This sliding piece passes the push of two nested springs to a lever, once every step of a prosthetic knee.

Heights are from the knee's lower pivot axes:
- It slides in an upright steel bore, 10 mm H7, with its floor at −23 mm. The wall is complete only up to −10.5 mm; above that it is open at the back and slotted for the lever, and it ends at 0 mm.
- The springs come up through an 8 mm hole in that floor. The outer one is 7.7 mm across; both must stay centred and end at +2.8 mm with the knee straight.
- The lever's tip is a 3 mm radius, 6 mm wide. It bears at +4.3 mm with the knee straight, then moves down 11.6 mm and back, staying within 1.3 mm of the bore's axis.
- Force up to 114 N.

Millions of strokes, with little grease and some dust. 2,000 a year.

The push is small but repeats millions of times against hard steel, so wear decides. Phosphor bronze runs well in a steel bore with little grease, and it turns complete from bar.

The shape is a cup over the springs. Outside it is 9.9 mm, leaving 0.1 mm in the bore; inside it is 8 mm, which keeps the 7.7 mm spring upright. The crown is 1.5 mm thick, the distance between lever and spring ends, and flat, so the lever's round tip can wander over it.

Length matters because the bore's upper wall is incomplete. At 15 mm the skirt reaches down to −10.7 mm with the knee straight, level with the top of the complete part; above that, the remaining wall guides it up to 0 mm, and the top 4.3 mm stands free. Pushed down 11.6 mm, it stops about 0.8 mm above the floor, so it could hardly be longer. Chamfers of 0.3 mm keep the rims from scraping the bore and guide the springs in.

CAD program (CadQuery, mm):

```python
"""Plunger. A cup over the top of the springs; its crown is z = 0."""

import cadquery as cq

LEAD_IN = 0.3
SPRING_BORE = 8  # inside the cup, as wide as the hole that the springs come up through
PLUNGER_D = 9.9
PLUNGER_L = 15
PLUNGER_CROWN = 1.5

cup = (
    cq.Workplane("XY", origin=(0, 0, -PLUNGER_L))
    .circle(PLUNGER_D / 2)
    .extrude(PLUNGER_L)
    .edges("%CIRCLE")
    .chamfer(LEAD_IN)
    .faces("<Z")
    .workplane(origin=(0, 0, -PLUNGER_L))
    .hole(SPRING_BORE, PLUNGER_L - PLUNGER_CROWN)
    .faces("<Z")
    .edges(cq.selectors.RadiusNthSelector(0))
    .chamfer(LEAD_IN)
)

result = cup
```
